- Half of the round base under a 3.6 m spiral conveyor; two identical halves close the circle.
- Datum: column axis, underside of the base, angles from one end of the half.
- Cross beams, 76.2 mm high, end against its inside at 0°, 90° and 180°, at 864 mm radius.
- Leg pads under it at 45° and 135°, radius 889.6 mm. Each leg has two M12 bolts, 90 mm apart along the ring, whose tips pass the pad.
- Side frames stand on top, with M8 screws at radius 889.6 mm: at 119.3° and 166.2° on one half, at 103.8° and 150.7° on the other.
- Shipping skid: 25 mm threaded bosses in the underside at 17.6° and 162.4°, same radius.
- An outrigger, 50.8 mm wide, meets the outside at 137° on one half and 133° on the other.
- Load per leg: (1200 kg x 9.81 + 8000 N) / 4 = 4.9 kN.
- Dry hall; 800 a year.

The half ring has to join beams, legs and side frames in one plane. I roll it from S235 rectangular tube, 76.2 mm high to lie flush with the beams, 50.8 mm wide and 4.76 mm thick, to 915 mm outside radius. The tube's middle then runs at 889.6 mm, over the legs and under the frames' screws.

Each leg pushes up midway between two beams, 889.6 x (1 - cos 45°) = 261 mm outside the straight line that joins them. That twists the ring as well as bending it, and a closed tube is stiff against both.

Both sets of M8 holes are tapped in every half, though each half uses only two of the four. One part then serves both places.

The underside has 18 mm holes over the leg pads, so the M12 tips can run up into the tube. Two 25 mm holes take the skid's bosses, because the wall alone would give an M12 bolt under three turns of thread.

The part in CadQuery (millimetres):

```python
"""Base ring."""

from math import cos, radians, sin, sqrt
import cadquery as cq

PLATE = 4.76
CLEAR = {6: 6.6, 8: 9, 10: 11, 12: 13.5, 14: 14.5, 16: 18}
BELT_R = 650
STATION_ANGLE = 45
BASE_H = 76.2
RING_R = 915
RING_W = 50.8
RING_BOSS_D = 25
LEG_BOLT_PITCH = 90
RING_MID_R = RING_R - RING_W / 2
SOLE_SCREW_X = 214
SKID_X = 848
SIDES = (-1, 1)

SKID_BOLT_Y = sqrt(RING_MID_R ** 2 - SKID_X ** 2)


def sole_screws(r):
    """Where the soles of the side plates cross the ring."""
    y = sqrt(RING_MID_R ** 2 - r ** 2)
    return [(-r, y), (-y, r)]


def leg_bolts(side):
    a = radians(STATION_ANGLE)
    return [
        (side * (RING_MID_R * cos(a) - y * sin(a)), RING_MID_R * sin(a) + y * cos(a))
        for y in (-LEG_BOLT_PITCH / 2, LEG_BOLT_PITCH / 2)
    ]


def half_ring(width, height, radius):
    """Revolves a rounded rectangle, centred in the ring's section, about z."""
    section = (
        cq.Sketch()
        .push([(RING_MID_R, BASE_H / 2)])
        .rect(width, height)
        .reset()
        .vertices()
        .fillet(radius)
        .reset()
    )
    return cq.Workplane("XZ").placeSketch(section).revolve(180, (0, 0, 0), (0, 1, 0))


ring = half_ring(RING_W, BASE_H, 2 * PLATE).cut(
    half_ring(RING_W - 2 * PLATE, BASE_H - 2 * PLATE, PLATE)
)

soles = sole_screws(BELT_R + SOLE_SCREW_X) + sole_screws(BELT_R - SOLE_SCREW_X)

result = (
    ring
    .copyWorkplane(cq.Workplane("XY", origin=(0, 0, BASE_H)))
    .pushPoints(soles)
    .circle(8 / 2)
    .cutBlind(-2 * PLATE)
    .copyWorkplane(cq.Workplane("XY"))
    .pushPoints([(s * SKID_X, SKID_BOLT_Y) for s in SIDES])
    .circle(RING_BOSS_D / 2)
    .cutBlind(2 * PLATE)
    .copyWorkplane(cq.Workplane("XY"))
    .pushPoints([p for s in SIDES for p in leg_bolts(s)])
    .circle(CLEAR[16] / 2)
    .cutBlind(2 * PLATE)  # room for the tips of the legs' bolts
)
```
